This piece joins a carbon arm tube, 50 mm outside, to the folding hinge of a spraying drone, and carries 320 N of rotor thrust acting 676 mm out. The hinge fork has a 44 mm gap and a 10 mm pin, on which the piece turns in two bushes of 12 mm outside diameter with 1 mm flanges; a half-round 12 mm latch pin stands parallel, 44 mm across the fork, and two stop screws meet the piece 12.7 mm behind the line of the pins, 33 mm from the hinge pin and 17 mm above and below mid-height. With the arm open, the tube's axis passes 22 mm from the hinge pin on the latch's side, turned 10° from square to the fork toward the folding side. Two power leads, signal leads and an 8 mm hose pass through the middle, and a 5 mm sensor standing 7 mm out of the fork's back, 5 mm off mid-height, must see the latch pin. A second one, its face 0.3 mm inside the fork's back, 39.5 mm across from the hinge pin and 5 mm off mid-height on the other side, must see the piece itself within 1 mm. The fork's cheeks are rounded to 12 mm about the hinge pin; the arm folds through 120° past them, until the piece's shoulder meets the fork. Build 2,000 a year for outdoor use with chemicals.

Tongue, claw and tube socket make one hollow, thick-and-thin shape. I cast it in A356 in a gravity die with four slides. The alloy can be heat-treated to T6, and 2,000 a year carries such a die.

The tongue is machined to 41.8 mm, which with two flanges leaves 0.2 mm in the fork. Its end is a claw with a 14 mm wide notch for the latch, relieved for 2.5 mm at each end so that the cam stays off the casting's edges. A 22 x 32 mm way runs through for leads and hose, and a 7.4 mm slot lets the latch pin's sensor in. The second sensor faces the milled flat that meets the stop screws. With the arm open, that flat lies 0.3 mm off the fork's back, so the sensor sees it from 0.3 + 0.3 = 0.6 mm, within its 1 mm.

The tube sits in a bored socket from 20 to 104 mm out, with 0.1 mm for glue and a 5 mm cross pin. The sleeve there is 56 mm outside. At the pin's holes it would see 192 N m / 5,450 mm³ = 35 MPa even without the tube's help. The body tapers from a 60 mm square with cut corners down to that sleeve. A raised band with small pockets surrounds its inboard end.

The part in FreeCAD (millimetres):

```python
"""Front root. The origin lies on the tube's axis, beside the hinge pin; x runs out along the tube, y to the folding side.
PIN_X, the latch pin's place and SENSORS are given in the fork's own axes, x from its mounting face."""

import math
import FreeCAD as App
import Part
from FreeCAD import Vector

FORK_H = 62
FORK_BACK = 8
FORK_R = 12
PIN_X, PIN_Y = 21, 22  # hinge pin at +PIN_Y, latch pin at -PIN_Y
SENSOR_SLOT = (-9.5, 7.4)
SENSORS = {"Arm sensor": (7.7, -17.5, 5, 20), "Latch sensor": (15, -19, -5, 27)}  # face and length: one sees the butt, the other the cam once it is shut
PIN_PLAY = 0.05
BUSH_OD = 12
LEAD_IN = 0.7  # at the mouth of a bore or fork
LATCH_D = 12
CAM_TURN, NOTCH_R, BUTT_PLAY = 140, 7, 0.3  # where the cam bears in its notch, 3.5 from the lip: 1.5 kN there draw the butt onto its screws and take up the hinge's play
NOTCH_RELIEF = (2 * NOTCH_R + 0.6, 2.5)  # diameter and depth at each end of the notch, which keep the cam off the claw's edges
FRONT_OPEN = 10  # angle of an open arm from square to the fork
TUBE_D = 50
TUBE_START = 20
GLUE = 0.1  # play on a bonded diameter
TONGUE_H, KNUCKLE_R, CLAW_R = 41.8, 11, 43.8
ROOT_FACE, ROOT_HALF, ROOT_CORNER, SLEEVE_D = 12.5, 30, 9, 56
ROOT_WAY, ROOT_STOCK = (22, 32), 1.05  # the cable way
FRONT_BAND, FRONT_TAPER, FRONT_SLEEVE = (22, 32), 96, 104
BAND_POCKETS, BAND_POCKET = (-12, -4, 4, 12), (4.6, 5.6, 1.2)  # in each side of the front root's band
ROOT_PIN_X = 76
ROOT_PIN_D = 5
X, Y, Z = Vector(1, 0, 0), Vector(0, 1, 0), Vector(0, 0, 1)


def sin(degrees):
    return math.sin(math.radians(degrees))


def cos(degrees):
    return math.cos(math.radians(degrees))


def tan(degrees):
    return math.tan(math.radians(degrees))


def outline(points, radii):
    """A closed wire through these corners, each rounded by its radius."""
    corners = []
    for i, p in enumerate(points):
        a = (points[i - 1] - p).normalize()
        b = (points[(i + 1) % len(points)] - p).normalize()
        r, half = radii[i], a.getAngle(b) / 2
        if r:
            back = r / math.tan(half)
            middle = p + (a + b).normalize() * (r / math.sin(half) - r)
            corners.append((p + a * back, middle, p + b * back))
        else:
            corners.append((p, None, p))
    edges = []
    for i, (start, middle, end) in enumerate(corners):
        if middle is not None:
            edges.append(Part.Arc(start, middle, end).toShape())
        edges.append(Part.LineSegment(end, corners[(i + 1) % len(corners)][0]).toShape())
    return Part.Wire(edges)


def oblong(length, width, at, along, across):
    """The corners of a rectangle about a point."""
    return [at + along * (i * length / 2) + across * (j * width / 2) for i, j in ((1, 1), (-1, 1), (-1, -1), (1, -1))]


def prism(points, radius, way, draft):
    """A convex outline, extruded that way and narrowed by the draft."""
    inset = way.Length * tan(draft)
    far = []
    for i, p in enumerate(points):
        a = (points[i - 1] - p).normalize()
        b = (points[(i + 1) % len(points)] - p).normalize()
        far.append(p + way + (a + b) * (inset / math.sin(a.getAngle(b))))
    far_radius = radius - inset if radius else 0
    return Part.makeLoft([outline(points, [radius] * len(points)), outline(far, [far_radius] * len(far))], True, True)


def peg(at, way, d, height, draft=0):
    """A round boss or pocket that narrows by the draft."""
    if draft:
        return Part.makeCone(d / 2, d / 2 - height * tan(draft), height, at, way)
    return Part.makeCylinder(d / 2, height, at, way)


def root_section(x, half, corner):
    """A square with cut corners, its sides drafted from the middle."""
    side = half - (half - corner) * tan(1.5)
    quarter = [(side, half - corner), (half - corner, half)]
    right = [(half, 0), *quarter, *[(-y, z) for y, z in quarter[::-1]]]
    points = [Vector(x, y, z) for y, z in right + [(-y, -z) for y, z in right]]
    return outline(points, [5 if abs(p.z) > 0.1 else 0 for p in points])


HINGE = App.Placement(Vector(0, PIN_Y, 0), App.Rotation(Z, -FRONT_OPEN))
NOTCH_OFF = (LATCH_D - PIN_PLAY) / 2 - NOTCH_R
NOTCH_AT = (NOTCH_OFF * cos(CAM_TURN), NOTCH_OFF * sin(CAM_TURN) - 2 * PIN_Y)  # from the hinge


def claw_cut():
    """What the mill takes off the tongue: the butt, the claw's flank and the latch's notch."""
    butt = FORK_BACK - PIN_X + BUTT_PLAY
    claw = Part.makeCylinder(CLAW_R, 2 * FORK_H, Vector(0, 0, -FORK_H))
    claw = claw.cut(Part.makeBox(2 * CLAW_R, 2 * CLAW_R, 2 * FORK_H, Vector(butt - 2 * CLAW_R, -CLAW_R, -FORK_H)))
    block = Part.makeBox(3 * FORK_R, 2 * CLAW_R, 2 * FORK_H, Vector(-3 * FORK_R, -2 * CLAW_R, -FORK_H))
    x, y = NOTCH_AT
    left, right = Vector(x - NOTCH_R, y, -FORK_H), Vector(x + NOTCH_R, y, -FORK_H)
    down = Vector(0, -2 * NOTCH_R, 0)
    notch = Part.Wire([
        Part.Arc(left, Vector(x, y + NOTCH_R, -FORK_H), right).toShape(),
        Part.LineSegment(right, right + down).toShape(),
        Part.LineSegment(right + down, left + down).toShape(),
        Part.LineSegment(left + down, left).toShape(),
    ])
    tools = [block.cut(claw), Part.Face(notch).extrude(Vector(0, 0, 2 * FORK_H))]
    return [tool.transformed(HINGE.toMatrix()) for tool in tools]


def wedge(x, way):
    """What gives a face at x, which looks that way, its draft from the middle."""
    edge = x - way * 40 * tan(0.8)
    points = [(x + way * 12, 40), (edge, 40), (x, 0), (edge, -40), (x + way * 12, -40), (x + way * 12, 40)]
    return Part.Face(Part.makePolygon([Vector(a, -40, b) for a, b in points])).extrude(Vector(0, 80, 0))


def root_blank():
    """As cast, with stock in the tube's seat, on the tongue's faces and on the claw."""
    end = FRONT_SLEEVE
    butt, flank = FORK_BACK - PIN_X - 1.5, -CLAW_R - 1.5
    claw = [HINGE.multVec(Vector(x, y, 0)) for x, y in ((-KNUCKLE_R + 1, -3), (butt, -PIN_Y + 4), (butt, flank + 2), (0, flank))]
    points = [Vector(0, PIN_Y + 4, 0), *claw, Vector(ROOT_FACE + 3, claw[-1].y, 0), Vector(ROOT_FACE + 3, PIN_Y + 4, 0)]
    height = TONGUE_H / 2 + ROOT_STOCK
    halves = [prism(points, 0, Z * (way * height), 1) for way in (1, -1)]
    knuckles = [peg(Vector(0, PIN_Y, 0), Z * way, 2 * KNUCKLE_R, height, 1) for way in (1, -1)]
    tongue = halves[0].fuse(halves[1])
    for knuckle in knuckles:
        tongue = tongue.fuse(knuckle)
    tongue = tongue.removeSplitter()

    body = Part.makeLoft([
        root_section(ROOT_FACE, ROOT_HALF, ROOT_CORNER),
        root_section(FRONT_BAND[1] + 4, ROOT_HALF, ROOT_CORNER),
        root_section(FRONT_TAPER, SLEEVE_D / 2 - 0.8, SLEEVE_D / 2 - 5.5),
    ], True, True)
    band = Part.makeLoft([
        root_section(FRONT_BAND[0], ROOT_HALF - 0.5, ROOT_CORNER),
        root_section(FRONT_BAND[0] + 2, ROOT_HALF + 1.5, ROOT_CORNER),
        root_section(FRONT_BAND[1] - 2, ROOT_HALF + 1.5, ROOT_CORNER),
        root_section(FRONT_BAND[1], ROOT_HALF - 0.5, ROOT_CORNER),
    ], True, True)
    body = body.fuse(band).removeSplitter()
    for way in (1, -1):
        for z in BAND_POCKETS:
            floor = Vector(sum(FRONT_BAND) / 2, way * (ROOT_HALF + 1.2 - BAND_POCKET[2]), z)
            body = body.cut(prism(oblong(*BAND_POCKET[:2], floor, X, Z), 1, Y * (2 * way), -8))
    body = body.fuse(peg(Vector(ROOT_FACE, 0, 0), X, SLEEVE_D, end - ROOT_FACE))
    body = body.cut(wedge(ROOT_FACE, -1))

    root = tongue.fuse(body).removeSplitter()
    root = root.cut(peg(Vector(end, 0, 0), -X, TUBE_D + GLUE - 2 * ROOT_STOCK, end - TUBE_START, 0.55))
    root = root.cut(peg(Vector(end, 0, 0), -X, TUBE_D + GLUE + 2 * LEAD_IN, 4, 25))
    cable_way = oblong(*ROOT_WAY, Vector(-TUBE_START - 2, 0, 0), Y, Z)
    root = root.cut(prism(cable_way, 6, X * (2 * TUBE_START + 3), 0.6))
    slot_at = Vector(SENSOR_SLOT[0], -ROOT_WAY[0] + 3, SENSORS["Latch sensor"][2])
    return root.cut(prism(oblong(ROOT_WAY[0], SENSOR_SLOT[1], slot_at, Y, Z), 0, X * -PIN_X, -1))


root = root_blank()
for tool in claw_cut():
    root = root.cut(tool)
for z in (TONGUE_H / 2, -FORK_H):
    root = root.cut(Part.makeBox(2 * PIN_X + ROOT_FACE, 4 * PIN_Y, FORK_H - TONGUE_H / 2, Vector(-2 * PIN_X, -2 * PIN_Y, z)))

# Where the notch's axis leaves the tongue's faces
notch = HINGE.multVec(Vector(*NOTCH_AT, 0))
for way in (1, -1):
    root = root.cut(peg(notch + Z * (way * TONGUE_H / 2), Z * -way, *NOTCH_RELIEF))

root = root.cut(peg(Vector(0, PIN_Y, TONGUE_H / 2), -Z, BUSH_OD, TONGUE_H))
root = root.cut(peg(Vector(ROOT_PIN_X, 0, SLEEVE_D / 2 + 0.5), -Z, ROOT_PIN_D, SLEEVE_D + 1))
root = root.cut(peg(Vector(TUBE_START, 0, 0), X, TUBE_D + GLUE, FRONT_SLEEVE))

# Chamfers at the mouths of the hinge's bore
for way in (1, -1):
    base = Vector(0, PIN_Y, way * (TONGUE_H / 2 - LEAD_IN - 1))
    root = root.cut(Part.makeCone(BUSH_OD / 2 - 1, BUSH_OD / 2 + LEAD_IN + 1, LEAD_IN + 2, base, Z * way))

result = root.removeSplitter()
Part.show(result)
```
